Two braces stand behind the moving jaw of a band saw's vise and keep its upright plate from bending back under the clamping force, so 300 are needed a year. Measured from the corner where the plate's rear face meets the top of its foot, the plate rises 147 mm and the foot runs 110 mm to the rear; both are flat, at right angles, and part of the same weldment. The largest round bar presses on the plate 125 mm above the foot with up to 9.8 kN, shared by the two braces, and chips and cutting fluid fall on them.

Bending in the jaw grows from the bar's height down to the foot, so the brace is a triangle that deepens the same way. It is 137 mm high and 70 mm long at its base, laser-cut from 15 mm S355 and welded along both straight edges.

I check the pair without the jaw plate's help. The weakest section lies 96 mm above the foot, where each rib is 27.3 mm deep and the force acts 29 mm higher: 9,800 x 29 x 6 / (30 x 27.3²) = 76 N/mm². That is a small share of what S355 stands.

The top stops 10 mm below the jaw's upper edge. Top and toe end in blunt faces, 8 mm wide and 5 mm high, because a sharp point would melt away under the weld. The rib is small enough to be tumbled, which takes off its cut edges before welding.

The part in FreeCAD (millimetres):

```python
"""Jaw rib."""

import FreeCAD as App
import Part
from FreeCAD import Vector

JAW_RIB_T = 15
JAW_RIB_L, JAW_RIB_H = 70, 137

points = [(0, 0), (0, JAW_RIB_H), (-8, JAW_RIB_H), (-JAW_RIB_L, 5), (-JAW_RIB_L, 0)]
outline = Part.makePolygon([Vector(x, y, 0) for x, y in points + points[:1]])
rib = Part.Face(outline).extrude(Vector(0, 0, JAW_RIB_T))

result = rib
Part.show(result)
```
